Two axes of a pipetting robot are driven by toothed belts, 6 mm wide. Each belt lies in a grooved jaw that is open on top. Design one clamp that keeps the belt in its grooves and fits both axes.

Measure from the belt's middle and the jaw's top face. The jaw is 22 mm long, with 11 grooves, and ends 4 mm beyond the middle on its open side. On the other side it has two M3 threads, 6.4 mm apart and 7.2 mm from the middle. The belt's back stands 0.18 mm above the jaw.

Room is short: a plate stands 10.6 mm away on the threaded side, an arm 5.4 mm away on the open side, and a carriage sits 4.9 mm above the jaw, over any screw heads.

The belt pulls with 57 N. Its tooth flanks lean by 25°, so it tries to climb out with 57 x tan 25° = 27 N. Clean indoor air. We use 600 a year, two in each robot.

A flat plate is enough here, because the jaw does the locating. I cut it by laser from 2 mm stainless steel 304, then tumble and passivate it. Tumbling rounds the cut edges, which would otherwise press into the belt where it leaves the jaw. The steel needs no coating.

The height decides the thickness. An M3 button head adds 1.65 mm, so plate and head take 3.65 mm of the 4.9 mm and the carriage clears them by 1.2 mm.

The plate is 22 mm long and covers all 11 grooves. It is 14.4 mm wide, which leaves 0.2 mm to the plate on one side and 1.4 mm to the arm on the other.

The screws sit beside the belt, so the belt's lift bends the clamp across its two 3.4 mm holes. There 15.2 mm of steel remains: 27 x 7.2 / (15.2 x 2² / 6) = 19 MPa, far below what the steel bears.

The part in CadQuery (millimetres):

```python
"""Belt clamp. The origin lies in the belt's middle, on its pitch line, 0.2 mm below the jaw's top face; the screws are toward -Y."""

import cadquery as cq

JAW_HALF = 11
JAW_TOP = 0.2
CAP_SCREW_Y = 7.2
CAP_T = 2
CLEARANCE = {2.5: 2.9, 3: 3.4, 4: 4.5, 5: 5.5}

cap = (
    cq.Workplane("XY", origin=(0, 0, JAW_TOP))
    .moveTo(-JAW_HALF, -10.4)
    .lineTo(JAW_HALF, -10.4)
    .lineTo(JAW_HALF, 4)
    .lineTo(-JAW_HALF, 4)
    .close()
    .pushPoints([(s * 3.2, -CAP_SCREW_Y) for s in (-1, 1)])
    .circle(CLEARANCE[3] / 2)
    .extrude(CAP_T)
)

result = cap
```
